Inside a hollow, unsealed rubber tyre, something must keep the tread from folding in under load.

- It sits on a round rim seat of 58.4 mm diameter.
- The tyre's inside measures 76.2 mm in diameter at the middle and falls to 73.2 mm at 12.1 mm to either side.
- Ribs on the rim limit the room to 12.1 mm either side of the middle.
- It goes over the rim's 62 mm lip by hand, before the tyre.
- The wheel carries 7 N in normal use and 38 N at worst.
- It turns with the wheel, on dry indoor floors, and has no other fixing.
- 8,000 a year.

The tyre holds no air pressure, so a soft ring has to back it up. Foam does this with little weight, and it stretches over the rim's lip by hand. The shape is a plain ring, so it is sawn from extruded foam tube and needs no mould.

The bore equals the rim seat, 58.4 mm. The outside is 75 mm, which leaves a wall of 8.3 mm. In the middle the tread can sink 0.6 mm before it meets the foam. Towards the edges the tyre curves inward and squeezes the ring by up to 0.8 mm, which holds it in place without glue.

A width of 23.5 mm leaves 0.35 mm to the rib on each side. The foam's stiffness under 38 N is to be settled by test.

The model, in CadQuery:

```python
"""Liner."""

import cadquery as cq

SEAT_R = 29.2
LINER_D, LINER_W = 75, 23.5

liner = (
    cq.Workplane("XY")
    .circle(LINER_D / 2)
    .circle(SEAT_R)
    .extrude(LINER_W / 2, both=True)
)

result = liner
```
